A culture plate drops into a nest and must settle in one corner, the same way each time. Two of these springs push it there, one along each axis. That makes 200 a year.

Take the spring's M3 screw as origin, on the tray's top face, with x toward the plate. The plate's side stands at x = 15.4, give or take 0.25 mm. Its upright foot flange reaches from 7 mm to 4.6 mm below the face. A slot 8 mm wide and 9 mm deep runs from x = 4 to 24. Above the tray there are 22 mm of room.

Plate and lid weigh 0.66 N. Each spring must move them against the friction of the other. Lifting the plate straight out may take 10 N at most, with friction of 0.35 at both springs and both opposite walls. The plate must never jam. Warm, damp plates and ethanol are normal.

The danger is a spring that wedges: a rising plate drags the nose up, and a shallow ramp then presses harder. So I use a hairpin. The strip rises from its screw, turns over in a bow 6.5 mm above the tray, and hangs down to the plate on a steep ramp: 28 degrees off upright when free, and about 20 against the plate. The ramp also guides the plate in.

The model shows the spring free, as it is bent. With a bow of 150 degrees its nose would reach x = 15.42, only touch the plate and press with almost nothing. So the bow is bent 142 degrees, which is SPRING_DOWN = 62 in the program. The free nose stands at x = 16.8 and the plate pushes it back 1.4 mm. At about 0.57 mm per newton, that gives the force below.

The free nose stands 5.0 mm below the face. It sinks as the plate pushes it back, and touches about 5.9 mm below the face, on the flange. It presses with an estimated 2.45 N at rest and 3.1 N while the plate rises. Lifting then takes 4 x 0.35 x 3.1 + 0.66 = 5 N. At rest, friction from the other spring and the weight is 0.35 x (2 x 2.45 + 0.66) = 1.9 N, so each spring still wins.

The strip is 0.3 x 6 mm. At the bow, 3.1 N at 12 mm, less 1.1 N of friction at 5.6 mm, give 31 N mm, or 345 MPa. Hard 301 carries that and doesn't rust. It is laser cut and bent at 1.5 mm radius, five times its thickness, because hard strip cracks in tight bends.

The model, in build123d:

```python
"""Nest spring. A hairpin: its ramp hangs steeply from the bow, so that a rising plate can't wedge the nose tighter.
Drawn free, as it is bent: the plate pushes the nose back 1.4 mm."""

from build123d import *

SPRING_T, SPRING_W, SPRING_R, SPRING_HEEL, SPRING_FLAT, SPRING_RISE, SPRING_RAMP, SPRING_TAIL = 0.3, 6, 1.5, 4, 6, 3.5, 11, 1
SPRING_UP = 80
SPRING_DOWN = 62  # at 70 the nose would only touch the plate
SPRING_NOSE = 45
CLEAR = {3: 3.4, 4: 4.5, 5: 5.5, 6: 6.6}


def bent(start, legs, t, r, width):
    """A strip along x from z = 0 to t, then bent up (+) or down (-): legs are (straight length, bend angle)."""
    with BuildPart() as strip:
        with BuildLine():
            point, way = Vector(start, 0, t / 2), Vector(1, 0, 0)
            for length, angle in legs:
                Line(point, point + way * length)
                point += way * length
                if angle:
                    centre = point + way.rotate(Axis.Y, -90 if angle > 0 else 90) * (r + t / 2)
                    end = centre + (point - centre).rotate(Axis.Y, -angle)
                    TangentArc(point, end, tangent=way)
                    point, way = end, way.rotate(Axis.Y, -angle)
        with BuildSketch(Plane.YZ.offset(start)):
            Rectangle(width, t, align=(Align.CENTER, Align.MIN))
        sweep()
    return strip.part


SPRING_LEGS = [(SPRING_HEEL + SPRING_FLAT, SPRING_UP), (SPRING_RISE, -SPRING_UP - SPRING_DOWN), (SPRING_RAMP, -SPRING_NOSE), (SPRING_TAIL, 0)]

with BuildPart() as spring:
    add(bent(-SPRING_HEEL, SPRING_LEGS, SPRING_T, SPRING_R, SPRING_W))
    Hole(CLEAR[3] / 2)

result = spring.part
```
